A robotic hand has an open cage: a base plate below and a deck above, 109 mm apart, joined by four posts. This part is one of the two at the front.

- At each end a separate collar, 6 mm high, 7 mm outside and 4.2 mm in the bore, sits between post and plate.
- The deck has an M4 thread right through its 11 mm. Its top is already covered when the post goes in, so nothing can be fitted from above.
- The base is held by an M4 screw from below, whose tip reaches 5 mm past the lower collar.
- The post must be tightened into the deck without marking its visible surface.
- Load: 35 N along the post and 6 N sideways.
- Dry laboratory; 10 a year.

Two 6 mm collars leave 97 mm of the 109 mm gap, and that is the body's length. It is turned from 6061 bar to 7 mm, flush with the collars.

Since the deck is closed from above, the post carries its own M4 stud. At 15 mm it passes the collar and enters the deck by 9 mm, 2 mm short of the covered top. The foot has an M4 thread 6.5 mm deep for a screw that reaches 5 mm.

A 2 mm cross hole, 4 mm below the upper shoulder, takes a tommy bar, so no pliers touch the surface. It is also the weakest section of the body. The sideways load bends it with 6 × (54.5 − 10) = 267 N mm, and with about 17 mm³ of section left that is 16 MPa, far below the yield of 6061.

The part in build123d (millimetres):

```python
"""Front post."""

from build123d import *

BASE_TOP = 8
POST_D = 7
COLLAR_H = 6
STUD_L = 15
TOMMY_D = 2
TOMMY_DROP = 4
POST_TAP = 6.5
DECK_Z = 117
POST_L = DECK_Z - BASE_TOP - 2 * COLLAR_H
COARSE = {1.6: 0.35, 2: 0.4, 2.5: 0.45, 3: 0.5, 4: 0.7, 6: 1}
Y = Vector(0, 1, 0)
Z = Vector(0, 0, 1)


def facing(at, normal):
    return Plane(at, z_dir=normal).location


def outline(corners):
    """A polygon through (x, y) or (x, y, radius)."""
    with BuildSketch() as sketch:
        points = [c[:2] for c in corners]
        area = sum(a[0] * b[1] - a[1] * b[0] for a, b in zip(points, points[1:] + points[:1]))
        Polygon(*(points if area > 0 else points[::-1]), align=None)
        for corner in (c for c in corners if c[2:] and c[2]):
            fillet(sketch.vertices().sort_by_distance((*corner[:2], 0))[0], corner[2])
    return sketch.sketch


def hole(points, along, d, depth, mouth=0.0, far=0.0, point=False):
    """Holes from points along a direction, with chamfers at the mouth and the far end, or with the drill's point."""
    r = d / 2
    end = [(r + far, -depth), (r, far - depth)] if far else [(r, -depth)]
    start = [(r, -mouth), (r + mouth, 0), (r + mouth, 0.2), (0, 0.2)] if mouth else [(r, 0.2), (0, 0.2)]
    section = Face(Wire.make_polygon([(x, 0, z) for x, z in [(0, -depth - 0.6 * r * point), *end, *start]]))
    with Locations(*[facing(p, -along) for p in points]):
        add(Solid.revolve(section, 360, Axis.Z), mode=Mode.SUBTRACT)


def tapped(points, along, d, depth, through=False):
    pitch = COARSE[d]
    if not through:
        hole(points, along, d - pitch, depth + 2 * pitch, point=True)
    hole(points, along, d, depth)


def turned(profile):
    """Revolves (diameter, z) corners about the z axis."""
    revolve(Plane.XZ * outline([(d / 2, z) for d, z in profile]), Axis.Z)


with BuildPart() as post:
    turned([(0, 0), (POST_D - 0.4, 0), (POST_D, 0.2), (POST_D, POST_L - 0.2), (POST_D - 0.4, POST_L),
            (4, POST_L), (4, POST_L + STUD_L - 0.5), (3, POST_L + STUD_L), (0, POST_L + STUD_L)])
    tapped([(0, 0, 0)], Z, 4, POST_TAP)
    hole([(0, POST_D / 2, POST_L - TOMMY_DROP)], -Y, TOMMY_D, POST_D)

result = post.part
```
